- Fixed axle for two plastic gears in a small servo.
- Datum: floor of the lower seat, z up.
- Seats, in moulded nylon and sized to suit the pin: z 0–1.4 below and z 12.6–14.0 above. The pin must stay put in both.
- Gears turn on it at z 1.5–4.9 and 5.0–12.5. Their bores will be reamed 0.03 mm larger than the pin. The smaller gear's tooth roots lie on a 2.49 mm circle and need 0.45 mm of wall.
- Worst load, at stall: 35 N at z 7.25 and 17 N at z 11.2, in the same direction.
- Up to 2,450 rpm on the lower gear, in grease.
- 100,000 a year.

The small gear allows a bore of 1.59 mm at most, so the pin must be thin and the steel strong. I take a standard 1.5 mm reamer for the gears and a 1.47 mm pin.

- Between the seats' mouths the span is 11.2 mm. The lower seat carries 18.8 N, so the bending moment at z 7.25 is 18.8 × 5.85 = 110 N·mm. Over a section modulus of 0.31 mm³ that is about 350 MPa.
- Mild steel yields near 250 MPa. Hardened 420 stainless has ample reserve, and its hard surface suits running gears.
- The pin is cut from wire, hardened and ground, because the 0.03 mm running play depends on its diameter.
- Length is 13.9 mm, which leaves 0.1 mm at the upper seat's floor, so the pin can't hold the housing open.
- Both ends have 0.15 mm bevels to enter the press seats without shaving them.

The part in FreeCAD (millimetres):

```python
"""Middle pin."""

import FreeCAD as App
import Part
from FreeCAD import Vector

PIN_PLAY = 0.03
GEAR_BORE = 1.5
PIN_BEVEL = 0.15
PIN_TOP = 34.4
PIN_D = GEAR_BORE - PIN_PLAY
MIDDLE_PIN_Z = 20.5
length = PIN_TOP - MIDDLE_PIN_Z

pin = Part.makeCylinder(PIN_D / 2, length)
circles = [e for e in pin.Edges if isinstance(e.Curve, Part.Circle)]
pin = pin.makeChamfer(PIN_BEVEL, circles)

result = pin
Part.show(result)
```
